Needed: the oval hub that drives a strain wave gear, 3,000 a year.

It sits on a motor shaft of 25 mm, which carries it and takes its thrust, and is driven by four M4 screws on a 32 mm circle. Speed is up to 5,600 rpm. Peak torque is about 2 N m.

Around it goes a thin ball bearing that takes the hub's shape. The inner race has a 44 mm bore, a 47 mm outside and a width of 6.2 mm, with 0.2 mm chamfers. Measured along the axis from the hub's front face, the race runs from 0 to 6.2 mm back. It must not creep round or slide backward.

The race has to be sprung out by 0.32 mm on one axis and in by as much on the other. Gears vary, so we also need the same hub with 0.30 to 0.36 mm, each true within 0.005 mm. The race's grip must be equal in all of them.

The torque is small, and accuracy of the oval is what counts. C45 is enough: turned from bar, drilled and tapped, with the oval milled and then ground. The grinding is set from the finished 25 H7 bore, so that both lobes throw equally.

The seat is an ellipse of mean diameter 44.04 mm. That gives a 0.04 mm press fit, which keeps the race from creeping. With a wave of 0.32 mm, it measures 44.68 mm on the long axis and 43.40 on the short one. Seven classes in steps of 0.01 mm share one girth, so the press fit stays the same.

Behind the seat is a round shoulder, 46.4 mm across and 0.8 mm thick. It stands 0.86 mm above the seat even on the long axis, so it backs the race all round. The M4 threads run right through the 7 mm thickness, with 1.5 mm of wall to the bore.

The part in CadQuery (millimetres):

```python
"""Wave generator cam. The long axis lies along x. The front face is at z = 21.6 and looks toward +z."""

import cadquery as cq

EDGE = 0.4
LEAD_IN = 0.3
SMALL_EDGE = 0.2
WAVE = 0.32  # the cam springs the race out by this on its long axis, and in on its short one
CAM_D, CAM_BORE, CAM_TOP = 44, 25, 21.6
CAM_SCREWS = 4
CAM_CIRCLE = 32
CAM_THREAD = 4
CAM_SEAT, CAM_REAR, CAM_SHOULDER, CAM_PRESS = 15.4, 14.6, 46.4, 0.04


def oval(d, z):
    """The circle d at height z, as the cam springs it, with its long axis along x."""
    return cq.Workplane("XY", origin=(0, 0, z)).ellipse(d / 2 + WAVE, d / 2 - WAVE)


seat = oval(CAM_D + CAM_PRESS, CAM_SEAT).extrude(CAM_TOP - CAM_SEAT)
cam = (
    cq.Workplane("XY", origin=(0, 0, CAM_REAR))
    .circle(CAM_SHOULDER / 2)  # shoulder for the inner race
    .extrude(CAM_SEAT - CAM_REAR)
    .union(seat)
    .faces(">Z")
    .edges()
    .chamfer(LEAD_IN)
)
cam = (
    cam.faces(">Z")
    .workplane(origin=(0, 0, CAM_TOP))
    .hole(CAM_BORE)
    .edges("%CIRCLE")
    .edges(cq.selectors.RadiusNthSelector(0))
    .chamfer(EDGE)
)
cam = (
    cam.faces(">Z")
    .workplane(origin=(0, 0, CAM_TOP))
    .polarArray(CAM_CIRCLE / 2, 0, 360, CAM_SCREWS)
    .cskHole(CAM_THREAD, CAM_THREAD + 2 * SMALL_EDGE, 90)
)

result = cam
```
